- Closes the gap between a robot's upper and lower covers on the right side, and shows in it as a dark band.
- Datum: robot centre, x forward, z above floor, mm.
- Lower cover's top edge, seen from the side: an arc through (−200, 706), (0, 660) and (212, 556).
- Upper cover's bottom edge: a straight line through (0, 676), falling 24° toward the front.
- Both covers are 3 thick. Around z 700 their inner faces lie about 184 behind, 202 ahead and 185 aside of the centre, in a rounded square.
- It is fixed to the upper cover; the lower one slides off sideways for service and must pass freely.
- A matching half covers the left side; they meet at y = 0.
- No load but wiping. 200 a year.

The gap is about 55 mm high at the rear, 16 at the side and 25 at the front, and its edges aren't parallel. I don't follow them, since the covers hide the band's own edges. A strip 77 mm wide, tilted 20° down toward the front, reaches at least 10 mm behind both covers everywhere. Its edges are then two parallel planes, so after vacuum forming it is simply sawn to width, with no routing. Black ABS gives the colour without paint and bonds to the upper cover. The lower cover only laps over it and can slide away. The band carries nothing, so 2 mm is enough. Its outer face lies 3.2 mm under the skin, the cover's thickness plus a glue line. It stops 0.25 mm short of the centre plane, to leave a thin seam to the left half.

The part in CadQuery (millimetres):

```python
"""Right waist band, in its own frame: the origin is at the robot's centre, 622 above the floor; x falls 20 degrees toward the front, y points left, and z runs from the band's lower edge (0) to its upper edge (77)."""

import math
import cadquery as cq

BODY = [(230, -265, 265, 270), (253, -265, 265, 270), (262, -261, 261, 266), (280, -242, 246, 245), (305, -228, 237, 230), (355, -214, 226, 214),
        (455, -202, 214, 201), (545, -195, 208, 195), (700, -187, 205, 188), (800, -183, 203, 185), (880, -176, 198, 180), (1000, -158, 182, 164)]
FULLNESS = 2.85  # 2 is an ellipse, more is squarer
DRAFT = 3  # the half shells lean this much at their parting
WALL, LINER = 3, 2  # formed shells; the bands behind them
SEAM, BOND = 0.5, 0.2  # gap between covers; glue line
BEHIND = WALL + BOND  # depth of what is bonded inside a shell


def sin(degrees):
    return math.sin(math.radians(degrees))


def cos(degrees):
    return math.cos(math.radians(degrees))


def tan(degrees):
    return math.tan(math.radians(degrees))


WAIST_BAND, WAIST_BAND_H = cq.Plane((0, 0, 622), (cos(20), 0, -sin(20)), (sin(20), 0, cos(20))), 77


def row_at(rows, z):
    """A row at any height, on curves through the given rows that never overshoot them."""
    def rate(i, j):
        a, b = [(rows[m + 1][j] - rows[m][j]) / (rows[m + 1][0] - rows[m][0]) for m in (max(i - 1, 0), min(i, len(rows) - 2))]
        return 2 * a * b / (a + b) if a * b > 0 else 0

    k = max(0, min(len(rows) - 2, sum(row[0] <= z for row in rows) - 1))
    step = rows[k + 1][0] - rows[k][0]
    t = max(0, (z - rows[k][0]) / step)
    return [(1 + 2 * t) * (1 - t) ** 2 * rows[k][j] + t * t * (3 - 2 * t) * rows[k + 1][j] + step * t * (1 - t) * ((1 - t) * rate(k, j) - t * rate(k + 1, j)) for j in range(1, len(rows[0]))]


def squircle(turn):
    reach = (abs(cos(turn)) ** FULLNESS + abs(sin(turn)) ** FULLNESS) ** (-1 / FULLNESS)
    return reach * cos(turn), reach * sin(turn)


def skin(z, turn):
    """The point of the skin at a height and an angle from the nose. A half shell keeps its draft past the parting."""
    (rear, front, width), (u, v) = row_at(BODY, z), squircle(turn)
    lean = tan(DRAFT) * width * v
    return cq.Vector((rear + front) / 2 + ((front - rear) / 2 - lean) * u, width * v, z)


def outward(z, turn):
    return (skin(z, turn + 0.1) - skin(z, turn - 0.1)).cross(skin(z + 1, turn) - skin(z - 1, turn)).normalized()


def beneath(z, turn, depth):
    """The point at height z that lies depth under the skin."""
    level = z
    for _ in range(3):
        point = skin(level, turn) - outward(level, turn) * depth
        level += z - point.z
    return cq.Vector(point.x, point.y, z)


def contour(z, depth, first, last):
    count = max(6, 2 * round((last - first) / 22))
    points = [beneath(z, first + (last - first) * k / count, depth) for k in range(count + 1)]
    return cq.Edge.makeSpline(points, parameters=list(range(count + 1)))


def layer(outer, inner, levels, first=-4, last=184):
    """What lies between two depths under the skin, from one angle to another."""
    sections = []
    for z in levels:
        a = contour(z, outer, first, last)
        b = contour(z, inner, first, last)
        sections.append(cq.Wire.assembleEdges([
            a,
            cq.Edge.makeLine(a.endPoint(), b.endPoint()),
            b,
            cq.Edge.makeLine(b.startPoint(), a.startPoint()),
        ]))
    return cq.Solid.makeLoft(sections)


WAIST_LEVELS = tuple(range(520, 797, 12))


def make_left_waist_band():
    band = WAIST_BAND.toLocalCoords(layer(BEHIND, BEHIND + LINER, WAIST_LEVELS))
    keep = cq.Workplane("XY", origin=(0, SEAM / 2, 0)).box(600, 300, WAIST_BAND_H, centered=(True, False, False))
    return cq.Workplane(obj=band).intersect(keep)


result = make_left_waist_band().mirror("XZ")
```
